A rocket engine of 3.3 kN tilts about two crossed axes. This part links them. Datum: the point where the axes meet, with the thrust along z.

- Inside it, the engine's plate, 208 across and 24 high, swings 12.5° about y. Its two 12 mm pins point outward along y. Two posts 42 wide stand on it, on +x and +y; their outer faces lie at 99, up to 34 above the datum.
- Those pins run in spherical bearings, 22 outside, with races 7 wide that lie from 111.5 to 118.5. This part holds the races.
- Outside, two fixed blocks have like bearings on x. Their near faces are at 130, and their bearings' centres at 139.
- The pins for them are 12 mm shoulder screws with M8 x 10 threads. They stand in this part, with their shoulders' ends at 117, and must not bend at the thread.
- The whole swings 12.5° about x, in an opening of 268 whose edge is 20 below.
- Two a year.

The ring must clear the swinging plate inside and the fixed blocks outside. The plate's corner sweeps a radius of √(104² + 12²) = 104.7 mm, so the bore is 106 in radius. That does not clear the post on +x. At 12.5° its upper outer corners come to x = 99 cos 12.5° + 34 sin 12.5° = 104.0, only 11.8 above the datum, and 21 to the side: a radius of √(104.0² + 21²) = 106.1 mm, so they strike the ring by 0.1 mm. Before it is made, the bore must grow to 107 in radius, which leaves them 0.9 mm and still gives the M8 threads their 10 mm. The races' shoulders must stay at 111.5, so in the program PIVOT_GAP grows to 4 along with GIMBAL_IN to 107: the seats are then still 21 + 4 − 8.5 = 16.5 mm deep. Outside it is 128, with flats at 127 on x that leave 3 mm to the blocks.

It is milled from 6061 plate and then stood on edge for the four cross bores, which must meet in one point.

The bearing seats are bored from outside, 16.5 mm deep, to a shoulder that stops each race. An 18 mm hole lets the pin through. On x, each pin's shoulder stands 10 mm deep in a close 12 mm bore. That takes the bending, and leaves the M8 thread only to clamp.

The height is 30 mm, which leaves 4 mm above and below a bearing. Each quarter of the ring carries 825 N. The moment at a bearing seat is 825 × 0.139 = 115 N m, or 53 MPa, and 57 MPa with the bore at 107.

The part in CadQuery (millimetres):

```python
"""Gimbal ring."""

import cadquery as cq

GIMBAL_IN, GIMBAL_OUT, GIMBAL_FLAT, GIMBAL_H = 106, 128, 127, 30
PIVOT_GAP = 3
RACE_AT = 8.5
RACE_D = 22
PIVOT_SUNK = 10
LEAD = 0.5


def bearing_seat(mouth, thick):
    """The bore for a race, with its shoulder toward the part that the pivot screws into."""
    r = (RACE_D - 0.02) / 2
    shoulder = mouth - (thick + PIVOT_GAP - RACE_AT)
    return (
        cq.Workplane("XY")
        .polyline([
            (0, mouth + LEAD),
            (r + LEAD, mouth + LEAD),
            (r + LEAD, mouth),
            (r, mouth - LEAD),
            (r, shoulder),
            (18 / 2, shoulder),
            (18 / 2, mouth - thick - LEAD),
            (0, mouth - thick - LEAD),
        ])
        .close()
        .revolve(360, (0, 0, 0), (0, 1, 0))
    )


def pivot_hole(mouth, thick):
    r, thread_r = 12 / 2, 8 / 2
    return (
        cq.Workplane("XY")
        .polyline([
            (mouth + LEAD, 0),
            (mouth + LEAD, r + LEAD),
            (mouth, r + LEAD),
            (mouth - LEAD, r),
            (mouth - PIVOT_SUNK, r),
            (mouth - PIVOT_SUNK, thread_r),
            (mouth - thick - LEAD, thread_r),
            (mouth - thick - LEAD, 0),
        ])
        .close()
        .revolve(360, (0, 0, 0), (1, 0, 0))
    )


def make_gimbal_ring():
    seat = bearing_seat(GIMBAL_OUT, GIMBAL_OUT - GIMBAL_IN)
    pivot = pivot_hole(GIMBAL_FLAT, GIMBAL_FLAT - GIMBAL_IN)
    return (
        cq.Workplane("XY")
        .circle(GIMBAL_OUT)
        .circle(GIMBAL_IN)
        .extrude(GIMBAL_H / 2, both=True)
        .intersect(cq.Workplane("XY").box(2 * GIMBAL_FLAT, 3 * GIMBAL_OUT, 2 * GIMBAL_H))
        .cut(seat)
        .cut(seat.mirror("XZ"))
        .cut(pivot)
        .cut(pivot.mirror("YZ"))
    )


result = make_gimbal_ring()
```
